Please design the top shell of a small toy scooter, on which a standing figure is fixed. Datum: floor z = 0, x across, y rearward, in mm.

The lower shell meets it at z 48.5, 67 wide, from y −41.2 to 55. That shell has a lip 1.2 high and 0.6 thick, its outer face 1.05 inside the outline. Tapping screws of 2.3 mm come up at (±25, −34.3) and (±27.8, 46.5) and stand 6.2 above the seam.

A 4 mm shaft turns along x at y 0, z 48.5, and needs a bearing half at x ±24.3. Its 8.5 mm hubs pass out through the sides, each with a light ring on it.

Other parts stand in the lower shell and reach up into this one, which must hold them down. The front lens is 49.4 wide up to z 52.5 and narrows to 37 at its top, z 58.8; its back is at y −38.2, and a tab on each side needs backing. The front lamp board, y −28.4 to −26.8, ends at z 55. Inside each flank a lamp board 30 long, centred on y 0, fills x 29.3 to 30.9 and ends at z 62.5; its light needs windows. The sound board, centred on x −11 at y 43 to 44.6, ends at z 60. The 28 mm speaker, centred on x 8.5 with its face at y 51, ends at z 56. The switch's lever, 4 wide and 3 high, comes out through the back at z 48.5 and slides 4 mm, centred on x −13.5.

The boots stand on square blocks whose feet are at z 70.2: 8.5 mm at (±12.5, −4.75) and 6 mm at (±12.5, 2.5). Each takes a 2.3 x 8 screw from below. The toy weighs 270 g and may fall 0.9 m onto the figure's head, so the boots will pry at this shell.

The hard case is the fall on the figure's head, which arrives as prying at the boots. The boots therefore stand on a raised pad, 2 mm thick under the blocks, where the screws clamp, and 1.5 mm over most of the rest. Four ribs, 1.2 mm thick and 42 mm long, run under the pad down to z 60 and carry the load into the deck before and behind the pad. Seats 0.5 mm deep take the blocks, with 0.15 mm of room before and behind. The screws have only 0.1 mm round them in their 2.5 mm holes, so they meet a slide first, and the seats then back them.

It is moulded in ABS with 1.7 mm walls. Hub holes and windows are notches in the rim, so the mould opens straight, without slides; the flanks have 1 degree of draft for that.

Four bosses of 4.8 mm come down to the seam with 1.8 mm pilot holes for the screws. Ribs beside the hubs end in half bearings of 4.15 mm bore. The rebate is 1.4 mm deep, so the outer rims meet before the lip touches bottom.

The part in build123d (millimetres):

```python
"""Upper body."""

import math
from functools import cache
from build123d import *

WALL = 1.5
DRAFT = 0.6  # degrees, on ribs and bosses
SLOPE = math.tan(math.radians(DRAFT))
SIDES = (1, -1)
PILOT_D = 1.8
CLEAR_D = 2.5
BOSS_D = 4.8
BODY_W, BODY_WALL, BODY_EDGE, BODY_DRAFT = 67, 1.7, 3, 1
FRONT, BOTTOM, DECK = -41.2, 10, 66.5
SPLIT = 48.5  # the shells part at the height of the rings' axis
BACK, BACK_R = 55, 14
NOSE_R, CURL_Z, CURL_Y, KEEL_R = 7.5, 41, -24, 3.5
NOSE_RAKE = {1: 4, -1: 2}  # degrees that the front leans in above and below the seam
LIP_H, LIP_INSET = 1.2, 1
PAD_W, PAD_L, PAD_TOP = 38, 34, 70.7
BROW_W, BROW_TOP = 25, 63.5
FRONT_SCREW = (25, -34.3)
REAR_SCREW = (27.8, 46.5)
BODY_SCREWS = [(s * x, y) for x, y in (FRONT_SCREW, REAR_SCREW) for s in SIDES]
WINDOW_Y, WINDOW = 9.5, (6, 17)  # the side lamps shine through two of these
PAD_RIBS, PAD_RIB, PAD_FLOOR = (8.6, 17.6), (1.2, 42, 6.5), 2.5  # carry a knock on the figure into the deck
SADDLE_X, SADDLE_T, SADDLE_L = 24.3, 1.4, 8  # bearings of the cross shaft
LENS_CORNERS = [(15, 36.5), (24.7, 43), (24.7, 52.5), (18.5, 58.8)]
LENS_BACK = -38.2
RING_HUB_D = 8.5
BAY_TOP = 28
CROSS_D = 4
PLAY = 0.15
BOARD_T, SLOT_PLAY, EDGE_PLAY = 1.6, 0.25, 0.4
SIDE_BOARD = (30, 28)
SIDE_BOARD_X = 29.3
FRONT_BOARD, FRONT_BOARD_Y, FRONT_BOARD_Z = (36, 14), -26.8, 48
MAIN_BOARD, MAIN_BOARD_X, MAIN_BOARD_Y = (22, 32), -11, 43
SWITCH_X = -13.5
SWITCH_LEVER = (4, 3, 4)
SWITCH_TRAVEL = 4
SPEAKER_D = 28
SPEAKER_AT = (8.5, 51, BAY_TOP + SPEAKER_D / 2)
FIGURE_Y = -0.5
HEEL, HEEL_X, HEEL_SUNK = (8.5, 8.5), 12.5, 0.5
HEELS = {-1: HEEL, 1: (6, 6)}  # a block and a screw under each half of each boot


def level(z, toward):
    """The level plane at z, looking toward that height."""
    return Plane((0, 0, z), (1, 0, 0), (0, 0, 1 if toward > z else -1))


def block(x, y, w, l, root, tip, mode=Mode.ADD, draft=DRAFT):
    """A rib or pocket from root to tip in z, w by l at its tip and wider at its root."""
    grow = 2 * abs(tip - root) * math.tan(math.radians(draft))
    with BuildSketch(level(root, tip).shift_origin((x, y, root))) as foot:
        Rectangle(w + grow, l + grow)
    extrude(foot.sketch, abs(tip - root), taper=draft, mode=mode)


def post(x, y, d, root, tip, mode=Mode.ADD):
    """A round boss or well from root to tip in z, d across at its tip."""
    add(Solid.make_cone(d / 2 + abs(tip - root) * SLOPE, d / 2, abs(tip - root), level(root, tip).shift_origin((x, y, root))), mode=mode)


def rod(d, a, b, mode=Mode.ADD):
    """A plain cylinder from point a to point b."""
    way = Vector(b) - Vector(a)
    add(Solid.make_cylinder(d / 2, way.length, Plane(a, z_dir=way)), mode=mode)


def bore(d, a, b):
    rod(d, a, b, Mode.SUBTRACT)


def pilot(mouth, floor):
    """The drafted hole that a tapping screw cuts its thread in."""
    way, r = Vector(floor) - Vector(mouth), PILOT_D / 2 + 0.04
    add(Solid.make_cone(r, r - way.length * SLOPE, way.length, Plane(mouth, z_dir=way)), mode=Mode.SUBTRACT)


def heel_screws(way):
    return [(s * HEEL_X, way * HEELS[way][1] / 2) for s in SIDES]


@cache
def body_skin(way, inset=0):
    """The body above (1) or below (-1) its seam, or a skin so far inside it."""
    lean, rake = (math.tan(math.radians(a)) for a in (BODY_DRAFT, NOSE_RAKE[way]))
    far, past = DECK if way > 0 else BOTTOM, 5
    with BuildPart() as skin:
        with BuildSketch(Plane.YZ) as side:  # it runs on past the seam
            with BuildLine():
                nose = (FRONT - rake * past, SPLIT - way * past)
                tail = [(BACK + lean * past, SPLIT - way * past), (BACK - lean * abs(far - SPLIT), far)]
                if way > 0:
                    Polyline(nose, *tail, (FRONT + rake * (DECK - SPLIT), DECK), close=True)
                else:
                    bow = Line(nose, (FRONT + rake * (SPLIT - CURL_Z), CURL_Z))
                    TangentArc(bow @ 1, (CURL_Y, BOTTOM), tangent=bow % 1)
                    Polyline(nose, *tail, (CURL_Y, BOTTOM))
            make_face()
            for end, radius in zip((0, -1), (NOSE_R, BACK_R) if way > 0 else (KEEL_R, KEEL_R)):
                fillet(side.vertices().group_by(Axis.Y)[-(way > 0)].sort_by(Axis.X)[end], radius)
            if inset:
                offset(amount=-inset, kind=Kind.INTERSECTION)
        extrude(amount=BODY_W, both=True)
        split(bisect_by=level(SPLIT, SPLIT + way))
        for s in SIDES:
            split(bisect_by=Plane((s * (BODY_W / 2 - inset), 0, SPLIT), z_dir=(s, 0, way * lean)), keep=Keep.BOTTOM)
        flanks = skin.faces().sort_by(Axis.X)
        fillet([e for f in (flanks[0], flanks[-1]) for e in f.edges() if abs(e.center().Z - SPLIT) > 0.01], BODY_EDGE - inset)
    return skin.part


def seam_ring(outer, inner, high, mode):
    """The lip, or its rebate, between two insets from the seam's outline."""
    with BuildSketch(Plane.XY.offset(SPLIT)) as ring:
        with Locations((0, (FRONT + BACK) / 2)):
            for inset, how in ((outer, Mode.ADD), (inner, Mode.SUBTRACT)):
                RectangleRounded(BODY_W - 2 * inset, BACK - FRONT - 2 * inset, BODY_EDGE - inset, mode=how)
    extrude(ring.sketch, high, mode=mode)


def lens_outline(y, inset):
    with BuildSketch(Plane.XZ.offset(-y)) as outline:
        with BuildLine():
            Polyline(*LENS_CORNERS, *[(-x, z) for x, z in LENS_CORNERS[::-1]], close=True)
        make_face()
        offset(amount=-inset, kind=Kind.INTERSECTION)
    return outline.sketch


def seam_slot(middle, w, low, high):
    """The outline of an upright slot, with draft away from the seam."""
    edge = [(w / 2 - abs(z - SPLIT) * math.tan(math.radians(BODY_DRAFT)), z) for z in (low, SPLIT, high)]
    return Face(Wire.make_polygon([*[(middle + u, z) for u, z in edge], *[(middle - u, z) for u, z in edge[::-1]]]))


def body_openings(reach=3):
    """Lens window, hub holes, lamp windows and switch slot: all lie across the seam, and run so far past the walls."""
    with BuildPart() as openings:
        extrude(lens_outline(LENS_BACK, -0.1), FRONT - LENS_BACK - reach, dir=(0, 1, 0))
        for s in SIDES:
            rod(RING_HUB_D + 0.55, (s * (BODY_W / 2 - 2.5), 0, SPLIT), (s * (BODY_W / 2 + reach), 0, SPLIT))  # runs free, and backs the hub when a ring is leant on
            with BuildSketch(Plane.YZ.offset(s * (BODY_W / 2 - 2.5))):
                add([seam_slot(t * WINDOW_Y, WINDOW[0], SPLIT - WINDOW[1] / 2, SPLIT + WINDOW[1] / 2) for t in SIDES])
            extrude(amount=2.5 + reach, dir=(s, 0, 0))
        with BuildSketch(Plane.XZ.offset(3 - BACK)):
            add(seam_slot(SWITCH_X, SWITCH_LEVER[0] + SWITCH_TRAVEL + 1, SPLIT - 2, SPLIT + 2))
        extrude(amount=3 + reach, dir=(0, 1, 0))
    return openings.part


def shared_ribs(way):
    """Takes from a shell's room what both shells have: shaft saddles and the channels of the side boards"""
    root = SPLIT + way * (DECK - SPLIT if way > 0 else SPLIT - BOTTOM)
    for s in SIDES:
        block(s * SADDLE_X, 0, SADDLE_T, SADDLE_L, root, SPLIT - way, Mode.SUBTRACT)
        for t in SIDES:
            block(s * (SIDE_BOARD_X + 1.2), t * (SIDE_BOARD[0] / 2 + 0.1), 5.2, 2.8, root, SPLIT - way, Mode.SUBTRACT)


def shared_seats(way):
    for s in SIDES:
        bore(CROSS_D + PLAY, (s * (SADDLE_X - 2), 0, SPLIT), (s * (SADDLE_X + 2), 0, SPLIT))
        block(s * (SIDE_BOARD_X + BOARD_T / 2), 0, BOARD_T + SLOT_PLAY, SIDE_BOARD[0] + EDGE_PLAY, SPLIT - way * 2, SPLIT + way * (SIDE_BOARD[1] / 2 + (way > 0) * EDGE_PLAY), Mode.SUBTRACT)


with BuildPart() as room:
    add(body_skin(1, BODY_WALL))
    block(0, FIGURE_Y, PAD_W - 3.6, PAD_L - 3.6, DECK - 3, PAD_TOP - WALL, draft=2)
    shared_ribs(1)
    for s in SIDES:
        block(s * sum(PAD_RIBS) / 2, FIGURE_Y - 1, PAD_RIBS[1] - PAD_RIBS[0], 18, PAD_TOP, PAD_TOP - PAD_FLOOR, Mode.SUBTRACT)
        for x in PAD_RIBS:
            block(s * x, FIGURE_Y, *PAD_RIB[:2], PAD_TOP, DECK - PAD_RIB[2], Mode.SUBTRACT)
    for x, y in BODY_SCREWS:
        post(x, y, BOSS_D, DECK, SPLIT - 1, Mode.SUBTRACT)
    for s in SIDES:  # ribs that back the lens's tabs and hold down the front board
        block(s * (FRONT_SCREW[0] + 0.9), LENS_BACK + 1.8, 1, 3, DECK, SPLIT - 1, Mode.SUBTRACT)
        block(s * 10, FRONT_BOARD_Y - BOARD_T / 2, 1, 5, DECK, FRONT_BOARD_Z + FRONT_BOARD[1] / 2 + EDGE_PLAY, Mode.SUBTRACT)
    block(MAIN_BOARD_X, MAIN_BOARD_Y + BOARD_T / 2, 1, 5, DECK, BAY_TOP + MAIN_BOARD[1] + EDGE_PLAY, Mode.SUBTRACT)
    block(SPEAKER_AT[0], SPEAKER_AT[1] + 1, 1, 7, DECK, BAY_TOP + SPEAKER_D + SLOT_PLAY, Mode.SUBTRACT)
with BuildPart() as upper:
    add(body_skin(1))
    with BuildPart() as pad:
        with BuildSketch(Plane.XY.offset(DECK - 1)):
            with Locations((0, FIGURE_Y)):
                RectangleRounded(PAD_W, PAD_L, 2.5)
        extrude(amount=PAD_TOP - DECK + 1, taper=2)
        fillet(pad.edges().group_by(Axis.Z)[-1], 0.8)
    with BuildPart() as brow:
        with BuildSketch(Plane.XY.offset(LENS_CORNERS[-1][1] - 1)):
            with Locations((0, FRONT - 0.2)):
                RectangleRounded(BROW_W, 8, 2, align=(Align.CENTER, Align.MIN))
        extrude(amount=BROW_TOP - LENS_CORNERS[-1][1] + 1, taper=4)
        fillet(brow.edges().group_by(Axis.Z)[-1], 1.2)
    add(room.part, mode=Mode.SUBTRACT)
    seam_ring(LIP_INSET - 0.05, BODY_WALL + 0.3, LIP_H + 0.2, Mode.SUBTRACT)
    add(body_openings(), mode=Mode.SUBTRACT)
    shared_seats(1)
    for s in SIDES:  # the side boards' channels open into the rebate
        block(s * (SIDE_BOARD_X + BOARD_T), 0, BOARD_T, SIDE_BOARD[0] + 2 * EDGE_PLAY, SPLIT - 1, SPLIT + LIP_H + 0.2, Mode.SUBTRACT)
    for x, y in BODY_SCREWS:
        pilot((x, y, SPLIT), (x, y, SPLIT + 14))
    for way, (w, l) in HEELS.items():  # seats and screw holes for the boots' blocks
        for x, y in heel_screws(way):
            block(x, FIGURE_Y + y, w + 0.4, l + 0.3, PAD_TOP + 1, PAD_TOP - HEEL_SUNK, Mode.SUBTRACT)
            bore(CLEAR_D, (x, FIGURE_Y + y, DECK), (x, FIGURE_Y + y, PAD_TOP))

result = upper.part
```
